Each armrest of a folding chair stands on a wooden post through a small hinge, and this plate fixes that hinge to the arm's underside. The arm is 28 mm thick and about 54 mm wide. A 4 mm thick steel tongue stands upright at the plate's middle, with a tab 24 mm long and 2 mm high for welding into it. The tongue's pin lies 27 mm below the arm.

The post's rounded head, reaching 22 mm from the pin, turns past the plate and lies along it when the chair is folded, so plate and fixings together may be less than 5 mm thick. The pin pushes up with 1,040 N, and up to 400 N sideways. 4,000 a year, outdoors.

Upward load simply presses the plate on the wood; the sideways push is what tries to tear it off. I chose flat 3 mm S355, laser cut, 88 × 20 mm with round ends. It leaves 2 mm to the post's head.

A slot of 24.3 × 4.3 mm in the middle takes the tongue's tab. As the tab is 2 mm high, 1 mm remains at the back for a plug weld that finishes flush against the wood.

The two 4 mm screw holes are 34 mm either side of the centre, clear of the tongue, and countersunk because the post folds against this face. A side push of 400 N at 27 mm, levering over the plate's edge 10 mm away, pulls each screw with about 540 N. The plate itself is the weak point, and it decides the steel: in S235 I estimate that it would bend at about 350 N, short of the 400 asked. In S355 the same 3 mm hold to about 350 × 355 / 235 = 530 N.

The model, in FreeCAD:

```python
"""Hinge plate in S355, drawn upside down: the side against the arm lies on z = 0."""

import FreeCAD as App
import Part
from FreeCAD import Vector

PLATE_SCREW = (3.5, 25)
PLATE_SCREW_HOLE = 4
PLATE_L, PLATE_W, PLATE_T, PLATE_SCREW_X = 88, 20, 3, 34
TONGUE_T = 4
TAB_W = 24
TAB_ROOM = 0.3


def plate_screw_places():
    return [(x, 0) for x in (-PLATE_SCREW_X, PLATE_SCREW_X)]


r = PLATE_W / 2
x_end = PLATE_L / 2
x_arc = x_end - r
outline = Part.Wire([
    Part.LineSegment(Vector(-x_arc, -r, 0), Vector(x_arc, -r, 0)).toShape(),
    Part.Arc(Vector(x_arc, -r, 0), Vector(x_end, 0, 0), Vector(x_arc, r, 0)).toShape(),
    Part.LineSegment(Vector(x_arc, r, 0), Vector(-x_arc, r, 0)).toShape(),
    Part.Arc(Vector(-x_arc, r, 0), Vector(-x_end, 0, 0), Vector(-x_arc, -r, 0)).toShape(),
])
plate = Part.Face(outline).extrude(Vector(0, 0, PLATE_T))

slot_l, slot_w = TAB_W + TAB_ROOM, TONGUE_T + TAB_ROOM
plate = plate.cut(
    Part.makeBox(slot_l, slot_w, PLATE_T + 2, Vector(-slot_l / 2, -slot_w / 2, -1))
)

# 90 degree countersinks: as deep to the tip as their radius
csk_r = PLATE_SCREW[0]
for x, y in plate_screw_places():
    plate = plate.cut(Part.makeCylinder(PLATE_SCREW_HOLE / 2, PLATE_T + 2, Vector(x, y, -1)))
    plate = plate.cut(Part.makeCone(0, csk_r, csk_r, Vector(x, y, PLATE_T - csk_r)))

result = plate
Part.show(result)
```
